- Holds a robot's hand-held control on the side of a trolley, ready to be lifted out with one hand.
- The control is 270 mm wide, 190 high and 45 thick, and weighs 1.4 kg. It stands on its long edge with the screen facing out.
- Its 10 mm cable leaves that lower edge 120 mm to one side of the middle, and mustn't be pinched.
- The trolley's side is an upright sheet panel, 1.5 mm thick. It has two 5.5 mm holes, 160 mm apart and level, for M4 screws with nuts behind.
- The trolley's steel table top juts out over the control. Its underside is 255.5 mm above the holes.
- People lean on the holder: allow 100 N downward at its outer edge.
- 600 a year, in a welding shop.

With 600 a year and one simple job, a folded strip beats a moulded holder. I cut it by laser from 1.5 mm DC01 and fold it twice into a Z: a foot on the panel, a shelf and an upright lip.

The shelf is 49 mm deep inside, so the 45 mm control drops in with 4 mm to spare, enough to clear the bend's radius. The lip is 24 mm high. It keeps the control from sliding off, yet covers little of its face. The table top sets its height: 49.5 mm is free above the control, and clearing the lip takes 24, so fingers over the control's upper edge are left 25.5 mm. A lip of 40 mm would leave them 9.5, too little to lift the control out safely with one hand. Behind the low lip the control can lean out by 12 degrees at most, and it tips only past 13.

At 200 mm wide, the strip ends 100 mm from the middle, so the cable at 120 hangs free beside it. The foot is 26 mm high, with two 4.5 mm holes 16 mm below the shelf's upper face. Leaning on the outer edge with 100 N bends the shelf's root with 4.9 N m, which is 65 MPa over the full width. Powder coating keeps off rust.

CAD program (build123d, mm):

```python
"""Pendant cradle. The panel's outer face is z = 0, and y points up."""

from build123d import *

UP = (Align.CENTER, Align.CENTER, Align.MIN)
CLEAR = {2: 2.4, 3: 3.4, 4: 4.5, 5: 5.5, 6: 6.6, 8: 9}  # clearance holes
PANEL_T = 1.5
PANEL_M = 4
BEND_R = 1.5
CRADLE_W = 200
CRADLE = (26, 49, 24)  # foot, depth and lip; the low lip leaves room for fingers under the table top
CRADLE_SCREW = 16
CRADLE_SCREWS = (-80, 80)


def folded(*corners):
    """The section of a bent sheet, from its middle line."""
    with BuildSketch() as section:
        with BuildLine():
            FilletPolyline(*corners, radius=BEND_R + PANEL_T / 2)
        trace(line_width=PANEL_T)
    return section.sketch


def z_section(sizes, length, screws, screw_y):
    """A strip along x: its foot lies on z = 0, the inner face of its web on y = 0."""
    (foot, deep, lip), half = sizes, PANEL_T / 2
    with BuildPart() as strip:
        extrude(Plane.YZ * folded((-foot, half), (-half, half), (-half, deep + half), (lip, deep + half)), amount=length / 2, both=True)
        with Locations(*[(x, -screw_y) for x in screws]):
            Cylinder(CLEAR[PANEL_M] / 2, PANEL_T, align=UP, mode=Mode.SUBTRACT)
    return strip.part


CRADLE_SIZES = (CRADLE, CRADLE_W, CRADLE_SCREWS, CRADLE_SCREW)

result = z_section(*CRADLE_SIZES)
```
